The lower strap of a calf cuff closes it round the leg. Angles are from straight ahead, outward; heights from the middle of the strap's track.

The track is a cylinder of 57 mm radius, 39 mm high, between an upper rib that stands 7.5 mm proud and a lower one that stands 2.5 mm proud. The cuff covers 108° to each side and is open behind. At 31° a round post, 11 mm thick, stands through the track, 3.5 mm above its middle.

The wearer must open and close the strap by hand, behind the leg, and draw it to fit. A spring at the knee pushes the lower leg straight with 4.3 N m, and the strap may have to hold all of that, 158 mm below the knee. It gets sweaty. Four a year.

Hook-and-loop webbing needs no buckle, closes at any length and holds to the cuff too. It is laser-cut flat, which also seals the edges, and set round a leg form.

At 38 mm wide it lies in the 39 mm track, and at 1.5 mm thick it stays below the ribs, except over the cuff's last 12° on the outer side: there its outer end already climbs, and stands up to 0.8 mm above the lower rib. The flat length is about 505 mm, so the outer end laps its own beginning by 68° on each side of the back, some 140 mm. The spring asks 4.3/0.158 = 27 N. Spread over 140 × 38 mm that is 0.005 MPa in shear, so the lap can be let out a good way before grip matters.

An eye lets the cuff's post through. It is 13 mm wide, 1 mm clear on each side, and 24 mm high, because the post stands 3.5 mm off the middle and the right leg wears the same strap upside down. Five slots, 19 × 5 mm, run round the front and inner side at 26 mm pitch.

The part in FreeCAD (millimetres):

```python
"""Lower shank strap."""

import math
import FreeCAD as App
import Part
from FreeCAD import Vector

WEB_W = 38
THIGH_RADII = (73, 68)
SHANK_RADII = (62, 57)
THIGH_BOSSES = ((42, 146), (42, 53), (72, 115.5))  # screw, knob
SHANK_BOSSES = ((34, -72), (55, -133), (31, -155))  # screw and two knobs
STRAP_SLOT, STRAP_SLOT_PITCH, STRAP_SLOTS = (19, 5), 26, 5
STRAP_LAP, STRAP_CLIMB = 68, 95  # degrees each side of the back: the hook-and-loop lap, and where the outer end begins to rise
STRAP_T, STRAP_EYE = 1.5, (13, 24)
Z = Vector(0, 0, 1)


def polar(r, angle):
    return r * math.cos(math.radians(angle)), r * math.sin(math.radians(angle))


def round_leg(r, angle, z=0):
    """A point at an angle from straight ahead, outward round the leg."""
    return Vector(*polar(r, angle - 90), z)


def slot(length, width, depth, placement, turn=0):
    h, r = (length - width) / 2, width / 2
    wire = Part.Wire([
        Part.LineSegment(Vector(-h, -r, 0), Vector(h, -r, 0)).toShape(),
        Part.Arc(Vector(h, -r, 0), Vector(h + r, 0, 0), Vector(h, r, 0)).toShape(),
        Part.LineSegment(Vector(h, r, 0), Vector(-h, r, 0)).toShape(),
        Part.Arc(Vector(-h, r, 0), Vector(-h - r, 0, 0), Vector(-h, -r, 0)).toShape(),
    ])
    solid = Part.Face(wire).extrude(Z * depth)
    turned = App.Placement(Vector(0, 0, 0), App.Rotation(Z, turn))
    return solid.transformed((placement * turned).toMatrix())


def band(start, heading, steps, thick, z):
    """Plan of a strip whose outer face begins at start and turns left: steps are (straight, angle, inner radius)."""
    at, way = Vector(*start, z), Vector(*polar(1, heading), 0)
    rotate = lambda v, angle: App.Rotation(Z, angle).multVec(v)
    inward = lambda way: rotate(way, 90)
    first = Part.LineSegment(at + inward(way) * thick, at).toShape()
    outer, inner = [], []
    for straight, angle, radius in steps:
        if straight:
            for side, offset in ((outer, 0), (inner, thick)):
                p = at + inward(way) * offset
                side.append(Part.LineSegment(p, p + way * straight).toShape())
            at = at + way * straight
        if angle:
            centre = at + inward(way) * (radius + thick)
            for side, r in ((inner, radius), (outer, radius + thick)):
                points = [centre - rotate(inward(way), a) * r for a in (0, angle / 2, angle)]
                side.append(Part.Arc(*points).toShape())
            way = rotate(way, angle)
            at = centre - inward(way) * (radius + thick)
    last = Part.LineSegment(at, at + inward(way) * thick).toShape()
    return Part.Face(Part.Wire([first] + outer + [last] + inner[::-1]))


CUFF_STRAPS = {"upper_thigh": (THIGH_RADII[0], THIGH_BOSSES[0][0]), "lower_thigh": (THIGH_RADII[1], None),
               "upper_shank": (SHANK_RADII[0], None), "lower_shank": (SHANK_RADII[1], SHANK_BOSSES[2][0])}


def strap_steps(r):
    """Round the leg from the back; the outer end climbs onto its own beginning, for a hook-and-loop lap of 135 to 175."""
    over, knuckle, land = r + STRAP_T + 0.2, r - 25, 2
    ramp = math.sqrt(land ** 2 + (over - knuckle) ** 2 - (r - knuckle) ** 2)
    turn = math.degrees(math.atan2(ramp, r - knuckle) + math.atan2(land, over - knuckle))
    return [(0, 360 + STRAP_LAP - STRAP_CLIMB, r), (ramp, turn, knuckle), (land, STRAP_CLIMB - turn + STRAP_LAP, over)]


def strap_slots(r):
    return [math.degrees((0.4 - k) * STRAP_SLOT_PITCH / r) for k in range(STRAP_SLOTS)]


def cuff_strap(r, eye):
    facing = lambda angle: App.Placement(
        round_leg(r - 3, angle), App.Rotation(round_leg(1, angle + 90), Z, round_leg(1, angle), "ZXY"))
    profile = band(polar(r + STRAP_T, 90 - STRAP_LAP), 180 - STRAP_LAP, strap_steps(r), STRAP_T, -WEB_W / 2)
    strap = profile.extrude(Z * WEB_W)
    for angle in strap_slots(r):
        strap = strap.cut(slot(*STRAP_SLOT, 8, facing(angle)))
    if eye:
        strap = strap.cut(slot(STRAP_EYE[1], STRAP_EYE[0], 8, facing(eye), 90))
    return strap


result = cuff_strap(*CUFF_STRAPS['lower_shank'])
Part.show(result)
```
